Under a drone's motor lies a tray, open below, that holds the speed controller. This part closes the tray and carries the controller. Datum: the motor's axis, x along the arm.
- The tray's rim runs from x -83.6 to 45.6 and y -30.6 to 30.6, with 7.6 mm corners. The part mustn't stand out beyond it.
- M3 screws pass through at x ±35, y ±26.5, on their way from the arm's clamp into the tray. Two more, at x -78, y ±25, hold this part alone.
- The controller, 101 x 40 mm, is bonded on top.
- Leads come up at x -12, y 0 through a rubber bush. Its flange, 28 mm across and 1.8 mm thick, lies on the clamp and has to be squeezed by about 0.3 mm against the controller.
- It is clamped flat between tray and clamp, whose top reaches from x -42 to 42, and is wetted by spray from below.
- 8,000 a year.

Everything it touches is flat, the clamp backs it up as far as x -42, and two screws hold the rest to the tray, so a plain sheet will do. The rubber flange sets the thickness: 1.5 mm of sheet leaves 0.3 mm of squeeze on 1.8 mm of rubber, which seals the leads' way in.

5052-H32 resists wet chemicals well, blanks cleanly and carries the controller's heat to the clamp. It is anodised after stamping. At 8,000 a year a compound die pays; it pierces the holes and blanks the outline in one stroke, so the holes keep their place to the edge.

The outline is 128.4 x 60.4 mm with 7.2 mm corners, 0.4 mm inside the tray's rim all round. Six 3.4 mm holes clear the M3 screws, but they let the plate shift by 0.2 mm, so an outline only 0.1 mm inside could stand out 0.1 mm beyond the rim. At 0.4 mm, the shift leaves 0.2 mm for the scatter of casting and sheet. The lead hole is 29 mm, 0.5 mm clear of the bush's flange on each side, so the rubber is squeezed between clamp and controller and not pinched by the plate.

CAD program (build123d, mm):

```python
"""Base plate."""

import math
from build123d import *

DRAFT = 1
CLEAR = {2.9: 3.2, 3: 3.4, 3.5: 3.9, 4: 4.5, 5: 5.1, 6: 6.2}
LEAD_HOLE_X = -12
BUSH_FLANGE = 28
PLATE_T = 1.5
BASE_X = (-84, 46)
BASE_W = 62
BASE_SCREWS = [(x, y) for x in (-35, 35) for y in (-26.5, 26.5)]
PLATE_SCREWS = [(-78, -25), (-78, 25)]
CUT = Mode.SUBTRACT


def panel(length, width, radius=0, at=((0, 0),)):
    with BuildSketch() as sketch, Locations(*at):
        if radius:
            RectangleRounded(length, width, radius)
        else:
            Rectangle(length, width)
    return sketch.sketch


def oblong(x0, x1, y0, y1, radius=0):
    return panel(abs(x1 - x0), abs(y1 - y0), radius, [((x0 + x1) / 2, (y0 + y1) / 2)])


def draw(sketch, start, end, draft=DRAFT, on=Plane.XY, mode=Mode.ADD):
    """Extrudes a sketch from start to end along a plane's normal, narrowing by the draft."""
    solids = extrude(sketch.faces(), abs(end - start), taper=draft, mode=Mode.PRIVATE).solids()
    add([on.offset(start) * (s if end > start else s.mirror(Plane.XY)) for s in solids], mode=mode)


def peg(d, start, end, at=((0, 0),), draft=0, on=Plane.XY, mode=Mode.ADD):
    """Round bosses or holes, d across at start."""
    length, toward = abs(end - start), on.z_dir * (1 if end > start else -1)
    bases = [Plane(on.from_local_coords((x, y, start)), z_dir=toward) for x, y in at]
    far = d / 2 - length * math.tan(math.radians(draft))
    add([Solid.make_cone(d / 2, far, length, b) if draft else Solid.make_cylinder(d / 2, length, b) for b in bases], mode=mode)


BASE_PLATE = (BASE_X[0] + 0.8, BASE_X[1] - 0.8, 0.8 - BASE_W / 2, BASE_W / 2 - 0.8, 7.2)  # 0.4 inside the tray's rim, as the screws' holes let it shift by 0.2
BASE_PLATE_HOLES = [(x, y, CLEAR[3]) for x, y in BASE_SCREWS + PLATE_SCREWS] + [(LEAD_HOLE_X, 0, BUSH_FLANGE + 1)]

with BuildPart() as plate:
    draw(oblong(*BASE_PLATE), 0, PLATE_T, 0)
    for x, y, d in BASE_PLATE_HOLES:
        peg(d, 0, PLATE_T, [(x, y)], mode=CUT)

result = plate.part
```
